This part carries a site cart's weight from two upright side plates down to the single rail on which its track runs. Heights are from the rail's top, lengths from the part's middle. The rail is 25 mm wide, but between its rounded corners only the middle 13 mm of its top is flat. It has two M8 studs at 60 mm to either side, each with a collar of 9 mm diameter and 1.2 mm height. The side plates' inner faces are 110 mm apart, with M8 bolts 85 mm up, again at 60 mm to either side. The same bolts hold a U-shaped cross-member, 104 mm wide, whose floor lies from 68.5 to 71 mm up and ties the two sides together. A hard blow on a step brings up to 5.5 kN down through the part. Mud falls onto it from above. Yearly need: 600.

The load comes from two plates 110 mm apart and ends on a 25 mm rail, so the part is a V, folded from 3 mm S235. Its legs rise at 60 degrees and turn upright against the side plates. Each upper bend lies 69.7 mm up, level with the cross-member's floor. The outward push of the legs, 2.75 kN / tan 60° = 1.6 kN a side, reaches that tie through the bolts, 15.3 mm higher. On the way it bends the flange with about 24 N·m; over 192 mm³, with the bolt holes taken off, that is about 125 MPa.

A window through each leg sheds mud and weight. It leaves two limbs a side, 24 mm wide at the foot: 2.75 kN / sin 60° over 144 mm² is 22 MPa of compression. Bending at the foot counts for far more: the legs come down 14.1 mm from the rail's middle, 7.6 mm outside its flat, and 2.75 kN × 7.6 mm is 21 N·m. If the foot took that alone, its 72 mm³ would see 290 MPa at the skin, above the 235 MPa at which S235 yields; but it folds only at 108 mm³ × 235 MPa = 25 N·m. So the strut bears the blow, though the hardest one may leave a slight set in the feet. Sheet of S355 would rule that out. The window narrows from 98 to 56 mm going up, so the limbs widen towards the bolts.

The feet sit at the two studs, with 10 mm holes that clear the collars. A strip 18 mm wide along the rail joins them, so the strut stays one piece. Laser cutting and four bends suit 600 a year.

The part in build123d (millimetres):

```python
"""Strut. A folded V: two feet on the lower rail, and a flange against each cheek."""

from math import cos, radians, sin, tan
from build123d import *

SHEET = 3
GUIDE_SHEET = 4
M8_HOLE = 9
ROLLER_Z = 31
ROLLER_D = 24
RAIL_SIZE = 25
RAIL_Z = ROLLER_Z + ROLLER_D / 2
TUBE_Z = RAIL_Z + GUIDE_SHEET
RAIL_TOP = TUBE_Z + RAIL_SIZE
STRUT_LENGTH, STRUT_BOLT_SPAN, STRUT_FOOT, STRUT_SLOPE, STRUT_TOP = 146, 120, 30, 60, 170
WINDOW_FOOT, WINDOW_CROWN, WINDOW_KNEE, WINDOW_RISE, WINDOW_R = 98, 56, 14, 64, 7  # the rise is measured along the slope
STRUT_TIE = 18                                                      # a strip on the rail, from foot to foot
WELD_STUD_HOLE = 10
CHEEK_SPAN = 116
CHEEK_BOLT_Z = 157
STRUT_WIDTH = CHEEK_SPAN - 2 * SHEET


def mirrored(half):
    """An outline that is the same left and right, from its right half."""
    return [*half, *((-u, v) for u, v in reversed(half))]


def folded(middle_line, thickness, plane):
    """The section of a folded sheet, from the corners of its middle line."""
    with BuildSketch(plane) as section:
        with BuildLine():
            FilletPolyline(*middle_line, radius=1.5 * thickness)
        trace(line_width=thickness)
    return section.sketch


foot, side = STRUT_FOOT / 2 - SHEET / 2 * tan(radians(STRUT_SLOPE / 2)), (STRUT_WIDTH - SHEET) / 2
half = [(foot, SHEET / 2), (side, SHEET / 2 + (side - foot) * tan(radians(STRUT_SLOPE))), (side, STRUT_TOP - RAIL_TOP)]
with BuildPart() as strut:
    extrude(folded([*((-x, z) for x, z in reversed(half)), *half], SHEET, Plane.XZ), amount=STRUT_LENGTH / 2, both=True)
    with BuildSketch():
        with GridLocations(STRUT_TIE + STRUT_FOOT, 0, 2, 1):
            RectangleRounded(STRUT_FOOT, WINDOW_FOOT, SHEET / 2)
    extrude(amount=WINDOW_KNEE / 2, mode=Mode.SUBTRACT)
    for way in (1, -1):
        slope = Plane((way * STRUT_FOOT / 2, 0, 0), x_dir=(0, way, 0), z_dir=(way * sin(radians(STRUT_SLOPE)), 0, -cos(radians(STRUT_SLOPE))))
        with BuildSketch(slope) as window:
            Polygon(*mirrored([(WINDOW_FOOT / 2, 0), (WINDOW_FOOT / 2, WINDOW_KNEE), (WINDOW_CROWN / 2, WINDOW_RISE)]), align=None)
            fillet([v for v in window.vertices() if v.Y > 1], WINDOW_R)
        extrude(amount=2 * SHEET, both=True, mode=Mode.SUBTRACT)
    with GridLocations(0, STRUT_BOLT_SPAN, 1, 2):
        Hole(WELD_STUD_HOLE / 2)
    with BuildSketch(Plane.YZ):
        with Locations((0, CHEEK_BOLT_Z - RAIL_TOP)), GridLocations(STRUT_BOLT_SPAN, 0, 2, 1):
            Circle(M8_HOLE / 2)
    extrude(amount=STRUT_WIDTH, both=True, mode=Mode.SUBTRACT)

result = strut.part
```
